- Holds a 395 g battery in the flooded nose of a diving drone. The pack slides in and out from the front, by hand.
- Datum: craft's centre, lower plate's top face; x forward, y left. The upper plate is at z = 35, and the plates are 74 wide.
- Pack: 102 x 56 x 31, its rear face at x = 40.5, on a 1 mm pad. Over its front 6 mm, the boot of its own leads stands 4 mm out from the right side. A soft 2 mm liner on each side is to be squeezed 0.5.
- Standoffs, 6 in diameter: (57, ±39) and (154, ±39).
- Two arms, 20 wide and 10 high, cross the rear corners at ±48.3 degrees from the datum.
- Two 5 mm power leads, one over the other, run to the nose on the left. They are already in place when this piece goes in, and must slide 20 mm at pack changes. The slack for this lies folded up and down beside the pack, as the red lead's fuse ends at x = 35 and can't follow.
- Straps close the nose from x = 163.5, and squeeze a 21.5 mm soft bumper against the pack's front. A 4 mm soft cushion under the upper plate fills the 3 mm above the pack.
- Water must drain quickly.
- Yearly need: two.

The plates and straps hold the pack up, down and forward. The cradle has to stop it rearward and sideways and keep the leads off it.

It is a 1.2 mm PETG shell, 34.8 mm high, located on the four standoffs by open sleeves. Inner walls 59 mm apart leave 1.5 mm on each side of the pack, which squeezes the 2 mm liners by the 0.5 asked. The right wall flares outward at the nose to lead the pack in and to clear its boot.

On the left a double wall, thinned to 1 mm, forms a lane 5.5 mm wide, so the 5 mm leads slide but stay one above the other. It has a roof and no floor: the cradle is lowered over the leads.

Elliptical notches, 34 mm long and 18 mm high, cut both sides near the pack's front. They drain the bay and let fingers push the pack out. Steps 10.4 mm high clear the arms. Printed upside down, notches and steps open upward.

CAD program (CadQuery, mm):

```python
"""Battery cradle. Open at the nose, where the battery slides in between inner walls; the right one is flared, and the left one shuts in the leads."""

import math
import cadquery as cq

FILAMENT_SLIP = 0.5
MOTOR_X, MOTOR_Y = 113, 127
CORNERS = [(1, 1), (1, -1), (-1, -1), (-1, 1)]
HEADINGS = [math.degrees(math.atan2(j * MOTOR_Y, i * MOTOR_X)) for i, j in CORNERS]
ARM_W = 20
ARM_T = 10
STANDOFF_D, STANDOFF_L = 6, 35
BODY_W = 74
TOWER_POSTS = [(57, 39), (57, -39)]
NOSE_POSTS = [(154, 39), (154, -39)]
SHELL_H, SHELL_WALL, SLEEVE_D = STANDOFF_L - 0.2, 1.2, 9
BATTERY_X = 40.5
BATTERY_L = 102
BATTERY_W = 56
BAY_W, BAY_END, BAY_FLARE = BATTERY_W + 3, 125, 10
CRADLE_END, NOTCH_X, NOTCH_L, NOTCH_H = 161, 124, 34, 18
LANE_Y, LANE_ROOF = (BAY_W + BODY_W) / 4, 2  # the fixed leads run to the nose inside the cradle's double wall
POWER_D = 5
LANE_W = POWER_D + FILAMENT_SLIP

back, inner, bay = BATTERY_X - SHELL_WALL, BODY_W / 2 - SHELL_WALL, BAY_W / 2
guide = [(BATTERY_X, bay), (BAY_END, bay), (BAY_END + BAY_FLARE, inner), (BAY_END + BAY_FLARE - 2 * SHELL_WALL, inner), (BAY_END - SHELL_WALL / 3, bay + SHELL_WALL), (BATTERY_X, bay + SHELL_WALL)]
cradle = (
    cq.Workplane("XY")
    .moveTo((back + CRADLE_END) / 2, 0)
    .rect(CRADLE_END - back, BODY_W)
    .extrude(SHELL_H)
    .pushPoints(TOWER_POSTS + NOSE_POSTS)
    .circle(SLEEVE_D / 2)
    .extrude(SHELL_H)
    .moveTo(BATTERY_X, 0)
    .rect(2 * BATTERY_L, 2 * inner, centered=(False, True))
    .cutBlind(SHELL_H)
    .pushPoints(TOWER_POSTS + NOSE_POSTS)
    .circle((STANDOFF_D + FILAMENT_SLIP) / 2)
    .cutBlind(SHELL_H)
    .pushPoints([(x, 0) for x, _ in (TOWER_POSTS[0], NOSE_POSTS[0])])  # the sleeves are open toward the bay
    .rect(SLEEVE_D / 2, 2 * TOWER_POSTS[0][1])
    .cutBlind(SHELL_H)
    .polyline([(x, -y) for x, y in guide])
    .close()
    .extrude(SHELL_H)
    .moveTo(BATTERY_X, bay)
    .rect(BAY_END - BATTERY_X, SHELL_WALL, centered=False)
    .extrude(SHELL_H)
    .moveTo(BATTERY_X, LANE_Y)
    .rect(CRADLE_END - BATTERY_X, LANE_W, centered=(False, True))
    .cutBlind(SHELL_H)
)

# the side notches let water out
notches = cq.Workplane("XZ").moveTo(NOTCH_X, 0).ellipse(NOTCH_L / 2, NOTCH_H).extrude(BODY_W, both=True)
cradle = cradle.cut(notches)

for a in HEADINGS[:2]:  # steps over the front arms
    step = cq.Workplane("XY").box(2 * BODY_W, ARM_W + 1, ARM_T + 0.4, centered=(True, True, False))
    cradle = cradle.cut(step.rotate((0, 0, 0), (0, 0, 1), a))

# the lane has a roof, and is lowered over the leads
roof = cq.Workplane("XY", origin=(back, LANE_Y, SHELL_H - LANE_ROOF)).box(BAY_END - back, LANE_W, LANE_ROOF, centered=(False, True, False))
entry = cq.Workplane("XY", origin=(back, LANE_Y, -LANE_ROOF)).box(SHELL_WALL, LANE_W, SHELL_H, centered=(False, True, False))
cradle = cradle.union(roof).cut(entry)

result = cradle
```
